A hospital robot's wheeled base is closed on top by this piece, and the cabinet stands above it. Datum: the robot's centre, wheel axis along x, front at -y.

- It is clamped between spacers below and above by M6 screws at (±166, ±110), which carry the cabinet: 450 N, and a push of 120 N at 1 m height.
- A scanner's head, 50 across, rises through it at (0, -165).
- Cable bushes for 28 mm holes at (±110, -126).
- A 16 mm drain pipe at (-76, 180).
- Tyres 45 wide and 170 in diameter, with shoulders rounded to 9 mm, centred at x = ±191, rise to 2 mm below its underside.
- It must stay inside an eight-sided outline, 440 across the flats and 494 across the chamfers.
- Wet wiping. 200 a year.

The cabinet's weight goes straight from spacer to spacer, so the deck mainly ties the four columns together and covers the base. A flat laser-cut plate of 4.76 mm S235 does both without a bend. It weighs nearly 6 kg, which is welcome this low in a tall robot. Powder coating stands the wiping.

The outline is 430 mm across the flats and 484 mm across the chamfers, 5 mm inside its limit all round.

Over each tyre there is an opening of 38 by 70 mm. Two millimetres is too little for dirt on the tread or a hard bump, and the crown of the tyre, 27 mm wide between its rounded shoulders, can rise into the opening. It has 1.2 mm there before the outer shoulder meets the edge, so a hard bump has 3.2 mm in all.

The scanner's hole is 54 mm, 2 mm clear all round, and the pipe's is 18 mm. The four screw holes are 6.6 mm.

The model, in CadQuery:

```python
"""Base deck."""

import math
import cadquery as cq


def grid(a, b, x=0, y=0):
    """The four corners at +-a, +-b round x, y."""
    return [(x + i * a, y + j * b) for i in (-1, 1) for j in (-1, 1)]


DECK_T = 4.76
CLEAR = {3: 3.4, 4: 4.5, 5: 5.5, 6: 6.6}
SIDES = (1, -1)
FACE_REACH, FACE_R, CHAMFER_REACH, CHAMFER_R, BLEND_R = 218, 1500, 245, 260, 80
DECK_ARCH = (38, 70)
WHEEL_X = 191
SPACERS = grid(166, 110)
SCANNER_Y = -165
TRUNKS, TRUNK_D = [(110, -126), (-110, -126)], 28
TRAY_PIPE_AT = (-76, 180)
TRAY_PIPE_HOLE = 18


def plan(grow=0.0):
    """The outline that base, cabinet and cap share."""
    # centres of the face arc on +x, the chamfer arc at 45 degrees and the blend between them
    face = cq.Vector(FACE_REACH - FACE_R, 0)
    chamfer = cq.Vector(CHAMFER_REACH - CHAMFER_R, 0).transform(cq.Matrix(cq.Plane.XY().rotated((0, 0, 45)).rG)) if False else cq.Vector(
        (CHAMFER_REACH - CHAMFER_R) * math.sqrt(0.5), (CHAMFER_REACH - CHAMFER_R) * math.sqrt(0.5)
    )
    to_face, to_chamfer = FACE_R - BLEND_R, CHAMFER_R - BLEND_R
    span = chamfer - face
    start = math.atan2(span.y, span.x) + math.acos(
        (to_face**2 + span.Length**2 - to_chamfer**2) / (2 * to_face * span.Length)
    )
    blend = face + cq.Vector(math.cos(start), math.sin(start)) * to_face
    end = math.atan2(blend.y - chamfer.y, blend.x - chamfer.x)

    # the blend's start, middle and end, as radius and angle round the origin
    corner = []
    for angle in (start, (start + end) / 2, end):
        p = blend + cq.Vector(math.cos(angle), math.sin(angle)) * (BLEND_R + grow)
        corner.append((math.hypot(p.x, p.y), math.atan2(p.y, p.x)))

    quarter = [(FACE_REACH + grow, 0), *corner, (CHAMFER_REACH + grow, math.pi / 4)]
    quarter += [(r, math.pi / 2 - a) for r, a in reversed(corner)]
    points = [
        (r * math.cos(a + k * math.pi / 2), r * math.sin(a + k * math.pi / 2))
        for k in range(4)
        for r, a in quarter
    ]
    outline = cq.Workplane("XY").moveTo(*points[-1])
    for middle, to in zip(points[::2], points[1::2]):
        outline = outline.threePointArc(middle, to)
    return outline.close()


deck = plan(-3).extrude(DECK_T)

arch = cq.Workplane("XY").box(*DECK_ARCH, DECK_T, centered=(True, True, False)).edges("|Z").fillet(6)
for s in SIDES:
    deck = deck.cut(arch.translate((s * (WHEEL_X - 1), 0, 0)))

for diameter, places in (
    (CLEAR[6], SPACERS),
    (54, [(0, SCANNER_Y)]),
    (TRUNK_D, TRUNKS),
    (TRAY_PIPE_HOLE, [TRAY_PIPE_AT]),
):
    deck = deck.cut(cq.Workplane("XY").pushPoints(places).circle(diameter / 2).extrude(DECK_T))

result = deck
```
